Two forward water jets on a firefighting drone each need a pipe between holder and jet tip: 80 a year.

Datum is the holder's front face. The port there is threaded M18 × 1.5, 16 deep. A lock nut with the same thread, 14 thick, tightens against that face. The jet tip is 32 long, with an M18 × 1.5 socket 16 deep and a 7 mm outlet. The hose fitting behind the holder has a 10 mm bore.

The jet's mouth must lie ahead of the camera's glass, which is 41 mm in front of the datum, so that spray doesn't wet it.

Water arrives at 10 bar, about 1.7 L/s, and pushes back with 77 N. Threads are made up with sealant. It will be knocked in handling and stays wet after use.

Two male threads and a bore on one axis: a plain turned part. I choose 6061-T6, anodised against standing water.

The threads set the outside at 18. The bore is 10, so it is no narrower than the hose fitting that feeds it. Water runs through it at 1.7 L/s / 78.5 mm² = 22 m/s and speeds up only in the tip. At the thread's root 3 mm of wall is left. Ten bar stresses it by about 2.2 MPa, so the wall is there for knocks, not pressure.

Length is 110. With 14 screwed into the holder and 13 into the tip, the mouth stands 115 ahead of the holder, 74 beyond the camera's glass.

The rear thread is 31 long: 14 for the port, 14 for the lock nut and 3 to spare. The front one is 16. Both ends have a 1 mm chamfer to start the threads.

CAD program (build123d, mm):

```python
"""Nozzle pipe. z = 0 is its rear end, 14 behind the holder's front face; z points forward, to the jet tip."""

from build123d import *

PIPE_D = 18
PIPE_BORE = 10
PIPE_L = 110


def half_section(*points):
    """The outline of a turned piece, from (diameter, z)."""
    with BuildSketch(Plane.XZ) as outline:
        with BuildLine():
            Polyline(*[(d / 2, z) for d, z in points], close=True)
        make_face()
    return outline.sketch


with BuildPart() as pipe:
    revolve(half_section((PIPE_BORE, 0), (PIPE_D - 2, 0), (PIPE_D, 1), (PIPE_D, PIPE_L - 1), (PIPE_D - 2, PIPE_L), (PIPE_BORE, PIPE_L)), Axis.Z)

result = pipe.part
```
